- Covers the roll motor at the side of a welding robot's elbow housing, and lets the cable harness in.
- Datum: the housing's faced seat, with x forward and z up from the elbow axis. The seat spans x 44 to 218 and z 79 to 225, with an opening from x 54 to 202 and z 95 to 209.
- M5 threads at (136, 88), (206, 101), (198, 212) and (88, 216).
- The motor stands 22 mm out of the seat, from x 58 to 168; its leads bend above it.
- The harness gland sits on a plate 78 mm across, with four M3 on a 70 circle. Its centre is at x 68, z 110, 77 mm out, facing rearward, outward and down (0.55, 0.7, 0.45).
- IP54; knocks, spatter, and 20 N from the harness.
- 400 a year.

Because the gland points three ways at once, this can't be a folded box. I cast it in A356 with 5 mm walls: a dome 54 high, with a snout that grows out of it through a 14 mm blend. One sand core forms the room and the snout together. Seat and snout are then faced, drilled and tapped.

The 54 mm leave 27 over the motor for its leads. The top edge is rounded by 20, so that knocks glance off.

The rear wall starts at x 38, behind the housing's end at 44, and would seal on nothing. A ledge inside it therefore reaches forward to x 50, which puts 6 mm of gasket on the seat.

The four screws sit in open recesses and clamp 14 mm of metal, so no head stands out.

CAD program (CadQuery, mm):

```python
"""Elbow dome. x and z run from the elbow axis, y from the forearm's axis: the housing's seat is at y = -76, and outward is toward -y."""

import math
import cadquery as cq

DRAFT = 1.1  # degrees, on all sand-cast walls
SPARE = 3  # a cast seat runs on this far before it is faced
PITCH = 0.5  # M3, ISO 261 coarse
CLEARANCE = 5.5  # M5, ISO 273 medium

GLAND_HOLE = 56
GLAND_PLATE = 78
GLAND_PCD = 70
ELBOW_REAR = 44
DOME_SEAT, DOME_BAND, DOME_TOP, DOME_WALL, DOME_GRIP = 76, 92, 130, 5, 14
DOME_RIM = (38, 79, 218, 225)  # x and z of two opposite corners
DOME_RIM_RADIUS = 34
DOME_LEDGE, DOME_LEDGE_T = ELBOW_REAR + 6, 3  # the dome's rear wall overhangs the housing: a ledge inside it reaches so far forward on to the seat, and carries the gasket
DOME_SCREWS = [(136, 88, -90), (206, 101, -28), (198, 212, 56), (88, 216, 90)]  # x, z, and the way that its recess opens
SNOUT = cq.Plane(origin=(68, -153, 110), xDir=(-0.7, 0.55, 0), normal=(-0.55, -0.7, -0.45))
SNOUT_LENGTH = 70


def slope(run):
    return abs(run) * math.tan(math.radians(DRAFT))


def rim(height, inset):
    """The dome's outline at a height, moved inward by inset."""
    x0, z0, x1, z1 = DOME_RIM
    return (
        cq.Sketch()
        .rect(x1 - x0 - 2 * inset, z1 - z0 - 2 * inset)
        .vertices()
        .fillet(DOME_RIM_RADIUS - inset)
        .moved(cq.Location(cq.Vector((x0 + x1) / 2, (z0 + z1) / 2, height)))
    )


def shaped(wall, seat, edge):
    """The dome's block, moved inward by wall, with its top edge rounded."""
    return (
        cq.Workplane("XZ")
        .placeSketch(
            rim(seat, wall - slope(DOME_SEAT - seat)),
            rim(DOME_BAND, wall + 0.5),
            rim(DOME_TOP - wall, wall * 0.6 + 17),
        )
        .loft(ruled=True)
        .faces("<Y")
        .edges()
        .fillet(edge)
    )


def notch(screw, radius, z0, z1):
    """A cast recess round a screw, open to one side, that widens from z0 to z1."""
    x, z, turn = screw

    def plan(height, grow):
        return (
            cq.Sketch()
            .push([((40 - radius) / 2, 0)])
            .rect(40 + radius + 2 * grow, 2 * (radius + grow))
            .reset()
            .vertices("<X")
            .fillet(radius - 0.3 + grow)
            .moved(cq.Location(cq.Vector(0, 0, height)))
        )

    return (
        cq.Workplane("XZ", origin=(x, 0, z))
        .transformed(rotate=(0, 0, turn))
        .placeSketch(plan(z0, 0), plan(z1, slope(z1 - z0)))
        .loft(ruled=True)
    )


def turned(points, radius):
    """A solid of revolution about the snout's axis, from (radius, height) points; the corner next below the top is rounded."""
    profile = cq.Sketch().polygon([*points, points[0]]).vertices(">>Y[-2]").fillet(radius)
    return (
        cq.Workplane("XZ")
        .placeSketch(profile)
        .revolve(360, (0, 0, 0), (0, 1, 0))
        .val()
        .moved(SNOUT.location)
    )


# The dome with its snout, blended where they meet
r = GLAND_PLATE / 2
block = shaped(0, DOME_SEAT, 20)
snout = turned([(0, -SNOUT_LENGTH), (r - 6, -SNOUT_LENGTH), (r - 5, -30), (r, 0), (0, 0)], 60)
skins = [block.val().Shells()[0], snout.Shells()[0]]


def in_hollow(edge):
    """Whether an edge lies on the skins of both the block and the snout."""
    middle = cq.Vertex.makeVertex(*edge.positionAt(0.5).toTuple())
    return all(skin.distance(middle) < 0.01 for skin in skins)


dome = block.union(snout).edges().filter(in_hollow).fillet(14)
dome = dome.union(turned([(0, -14), (r - 4, -14), (r + 0.5, -8), (r + 0.5, 0), (0, 0)], 4))  # collar
for screw in DOME_SCREWS:
    dome = dome.cut(notch(screw, 5.5, DOME_SEAT + DOME_GRIP, DOME_TOP + 1))  # recesses for the screws

# The room in both
rear, low, _, top = DOME_RIM
ledge = (
    cq.Workplane("XY", origin=(0, 0, low))
    .polyline([
        (rear, SPARE - DOME_SEAT),
        (DOME_LEDGE, SPARE - DOME_SEAT),
        (DOME_LEDGE, -DOME_SEAT - DOME_LEDGE_T),
        (rear, -DOME_BAND),
    ])
    .close()
    .extrude(top - low)
    .edges(cq.selectors.NearestToPointSelector((DOME_LEDGE, -DOME_SEAT - DOME_LEDGE_T, (low + top) / 2)))
    .fillet(3)
)
room = shaped(DOME_WALL, DOME_SEAT - 20, 15).cut(ledge)
for screw in DOME_SCREWS:
    room = room.cut(notch(screw, 9, DOME_SEAT - SPARE, DOME_TOP))
room = room.union(
    cq.Workplane(SNOUT).workplane(offset=-SNOUT_LENGTH).circle(GLAND_HOLE / 2).extrude(SNOUT_LENGTH + 25)
)

# Clearance holes for the dome's screws
dome_holes = (
    cq.Workplane("XZ")
    .workplane(offset=DOME_SEAT - 1)
    .pushPoints([(x, z) for x, z, _ in DOME_SCREWS])
    .circle(CLEARANCE / 2)
    .extrude(DOME_GRIP + 1)
)

# M3 threads for the gland, 7 deep; threads stand at their major diameter
core, deep = 1.5 - PITCH / 2, 7 + 2.5 * PITCH
thread = (
    cq.Workplane("XZ")
    .polyline([
        (0, 0),
        (1.5, 0),
        (1.5, -7),
        (core, -7),
        (core, -deep),
        (0, -deep - core * math.tan(math.radians(20))),
    ])
    .close()
    .revolve(360, (0, 0, 0), (0, 1, 0))
    .val()
)
gland_threads = (
    cq.Workplane(SNOUT)
    .polarArray(GLAND_PCD / 2, 45, 360, 4)
    .eachpoint(lambda place: thread.moved(place), True)
)

cover = dome.cut(room).cut(dome_holes).cut(gland_threads)

result = cover
```
